The front axle of a light vehicle rocks 5 degrees each way about a fore-and-aft pin. Two fixed steel plates, each 15 mm thick with a 20 mm reamed hole, stand 104.5 mm apart. Both are welded in place. Between them sits the axle's block, 100 mm long, with a plain bush of 20 mm bore and 21.5 mm length at each end, whose flange adds 1.5 mm to the block. A shim, 1 mm thick as drawn and picked from 0.5 to 1.5 mm, leaves 0.5 mm of end float in all. The pin must stay still in the plates, leave the axle free to rock and come out forwards for service. A bump loads it with 7.3 kN, shared by both ends. Mud and water reach it. Five are needed a year.

I turn a shoulder pin from 42CrMo4. Its journal measures 19.97 mm and is ground, because the bushes rub on it. Each end carries 3.65 kN. With about 20 mm between the middle of a bush and the middle of its plate, that bends the pin with 73 N m, or 93 MPa.

The plates' outer faces are 134.5 mm apart, and the journal is 134.3 mm long. A nut on the M12 end draws the plates in by 0.2 mm; its washer then seats on the shoulder. The pin is clamped, and 0.3 mm of float remains for the axle.

That length suits only plates that stand at 134.5 mm, and welded ones can miss it by some tenths. The shim makes this up for the axle, but not for a pin of one fixed length: under 134.3 mm such a pin isn't clamped, and from 134.8 mm the nut takes up all the float and the axle binds. So I have each vehicle's plates measured over their outer faces once they are welded, and its journal turned 0.2 mm shorter than that. The shim allows for plates from 134 to 135 mm, so journals run from 133.8 to 134.8 mm. A pin then fits its own vehicle only, and is marked with that vehicle's number on its head.

The head at the front is 30 mm across and 6 mm thick, with two flats 24 mm apart for a spanner. Relief grooves under the head and at the start of the thread give wheel and threading tool room to run out.

Mud and water reach the pin, and 42CrMo4 rusts, even when blackened; the rust would wear the bushes and seize the pin in its plates. So the journal is ground to 19.93 mm, hard-chromed, and ground again to 19.97 mm, which leaves 0.02 mm of chrome all round. The head, the grooves and the thread get no chrome; the pin goes in with grease, which covers them too.

The model, in FreeCAD:

```python
"""Centre pin."""

import FreeCAD as App
import Part
from FreeCAD import Vector

PITCH = {2.5: 0.45, 3: 0.5, 4: 0.7, 5: 0.8, 6: 1, 8: 1.25, 10: 1.5, 12: 1.75, 16: 2}  # ISO 261 coarse threads
LEAD_IN = 0.5  # chamfer at the journal's threaded end
THICK_PLATE = 15
AXLE_BOSS_L = 100
CENTRE_PIN_D = 20
CENTRE_BUSH = (20, 23, 21.5, 30)
SHIM_T, END_FLOAT, PIN_DRAW = 1, 0.5, 0.2  # a shim of 0.5 to 1.5 is picked to leave the float, of which the pin's nut takes up the draw
CRADLE_GAP = AXLE_BOSS_L + CENTRE_BUSH[1] - CENTRE_BUSH[0] + SHIM_T + END_FLOAT


def turned(profile):
    """Revolves (radius, z) about z."""
    points = [Vector(0, r, z) for r, z in profile]
    face = Part.Face(Part.makePolygon(points + points[:1]))
    return face.revolve(Vector(0, 0, 0), Vector(0, 0, 1), 360)


# Drawn for plates of 134.5 over their outer faces; each journal is turned PIN_DRAW shorter than its own vehicle's plates measure.
CENTRE_PIN = (CENTRE_PIN_D, CRADLE_GAP + 2 * THICK_PLATE - PIN_DRAW, 12, 30, 24)
PIN_HEAD_H, HEAVY_WASHER = 6, {10: (10.5, 25, 4), 12: (13, 30, 6)}  # DIN 7349


def pin_profile(d, length, m):
    """The head lies under z = 0; a ground journal, then the thread."""
    journal, end = d / 2 - 0.015, length + HEAVY_WASHER[m][2] + 1.5 * m  # the journal's outer 0.02 is hard chrome
    (r0, z0, w0), (r1, z1, w1) = pin_reliefs(d, length, m)
    return [
        (r0, z0), (r0, z0 + w0),
        (journal, z0 + w0), (journal, length - LEAD_IN), (journal - LEAD_IN, length),
        (r1, z1), (r1, z1 + w1),
        (m / 2, z1 + w1), (m / 2, end - 1), (m / 2 - 1, end),
    ]


def pin_reliefs(d, length, m):
    return (d / 2 - 0.5, 0, 2.65), (round(m / 2 - 0.75 * PITCH[m], 1), length, 2.65)


def shoulder_pin(d, length, m, head, flats):
    profile = pin_profile(d, length, m)
    pin = turned([(0, -PIN_HEAD_H), (head / 2, -PIN_HEAD_H), (head / 2, 0), *profile, (0, profile[-1][1])])
    block = Part.makeBox(2 * head, flats, 2 * length + PIN_HEAD_H, Vector(-head, -flats / 2, -PIN_HEAD_H))
    return pin.common(block)


result = shoulder_pin(*CENTRE_PIN)
Part.show(result)
```
